The lifting screw of a filling machine hangs from a taper roller bearing (20 x 47 x 15.25), and this part holds that bearing on the column. The screw's axis is 67 mm in front of two upright steel strips, 30 wide and 100 mm apart, each with two M8 threads 36 mm apart in height; the load is 2.5 kN downwards, 4 kN at its peak. Below the bearing goes a shaft seal 20 x 40 x 7 and above it a cap 65 mm across with four M4 screws on a 56 mm circle, while the 24 mm screw passes out below and the rising carriage stops 42 mm under the middle of the M8 threads. Only its pivot's shaft and nut stand higher, by up to 16 mm, and they stay 42 mm or more in front of the screw's axis. Forty a year, in a place that is hosed down.

The screw pulls down, so the bearing goes in from above and rests on a shoulder. Its seat is 47 mm across and 16 deep. The seal's 40 mm seat continues below it to 26 mm, which leaves a shoulder 3.5 mm wide. The bearing's rounded edge takes 1 mm of that: 4 kN on the other 334 mm² is 12 MPa, easy for aluminium. A 30 mm hole lets the screw out.

The block is 140 wide, to span both strips, and 65 high, which stops about 10 mm above the carriage. It is 100 deep, 33 of that in front of the axis, to surround the bearing and the cap's screws. That leaves 9 mm to the pivot's nut.

Four M8 screws go in from the front. Counterbores 40 mm deep leave a grip of 60, so ordinary 70 mm screws do.

At this volume a casting wouldn't repay its pattern. I saw 6061-T6 flat bar and bore both seats from the top in one set-up, so they share an axis.

CAD program (OpenSCAD, mm):

```openscad
// Upper housing.

$fn = 96;
eps = 0.01;

CLEAR_M8 = 9;  // clearance hole, ISO 273
COUNTERBORE_M8 = 15;
PITCH_M4 = 0.7;

// The four corners of a hole pattern.
function grid(dx, dy, x = 0, y = 0) =
    [for (i = [-1, 1], j = [-1, 1]) [x + i * dx / 2, y + j * dy / 2]];

function ring(count, d, start = 0) =
    [for (k = [0 : count - 1]) let (a = start + 360 * k / count) [d / 2 * cos(a), d / 2 * sin(a)]];

COLUMN_Y = 790;
COLUMN = 150;
COLUMN_FRONT = COLUMN_Y - COLUMN / 2;
STRIP_T = 12;
STRIP_FACE = COLUMN_FRONT - STRIP_T;
LIFT_GAUGE = 100;
SCREW_Y = 636;
HOUSING_W = 140;
HOUSING_GRIP = 60;
UPPER_HOUSING = [100, 65];
UPPER_BOLTS = 36;
UPPER_BORE = 30;
THRUST_BEARING = [20, 47, 15.25];
THRUST_SEAT = 16;
SCREW_SEAL = [20, 40, 7];
SCREW_SEAL_SEAT = 26;  // under the thrust bearing
BEARING_CAP_SCREWS = ring(4, 56, 45);
HOUSING_FIT = 0.025;

// A hole down from the origin, open at the top.
module hole(d, depth) {
    translate([0, 0, -depth]) cylinder(d = d, h = depth + eps);
}

// Blind tapped hole: the thread, and the tap drill running on beyond it.
module tapped(d, depth, pitch) {
    hole(d, depth);
    hole(d - pitch, depth + 3 * pitch);
}

// Bolt hole towards +y, counterbored from the front.
module bolt_hole(depth) {
    rotate([-90, 0, 0]) {
        translate([0, 0, -eps]) cylinder(d = CLEAR_M8, h = depth + 2 * eps);
        translate([0, 0, -eps]) cylinder(d = COUNTERBORE_M8, h = depth - HOUSING_GRIP + eps);
    }
}

// The bearing's seat, open at the top with a chamfered mouth, and the bore through its floor.
module bearing_seat(height, seat, seat_depth, bore) {
    r = (seat - HOUSING_FIT) / 2;
    rotate_extrude()
        polygon([
            [0, -eps],
            [bore / 2, -eps],
            [bore / 2, height - seat_depth],
            [r, height - seat_depth],
            [r, height - 0.5],
            [r + 0.5, height],
            [r + 0.5, height + eps],
            [0, height + eps]
        ]);
}

// A block on the rail strips, origin on the screw's axis in its underside.
module bearing_housing(size, bolts, seat, seat_depth, bore) {
    depth = size[0];
    height = size[1];
    rear = STRIP_FACE - SCREW_Y;
    difference() {
        translate([-HOUSING_W / 2, rear - depth, 0]) cube([HOUSING_W, depth, height]);
        bearing_seat(height, seat, seat_depth, bore);
        for (p = grid(LIFT_GAUGE, bolts, 0, height / 2))
            translate([p[0], rear - depth, p[1]]) bolt_hole(depth);
    }
}

top = UPPER_HOUSING[1];

difference() {
    bearing_housing(UPPER_HOUSING, UPPER_BOLTS, THRUST_BEARING[1], THRUST_SEAT, UPPER_BORE);
    translate([0, 0, top]) hole(SCREW_SEAL[1], SCREW_SEAL_SEAT);
    for (p = BEARING_CAP_SCREWS)
        translate([p[0], p[1], top]) tapped(4, 10, PITCH_M4);
}
```
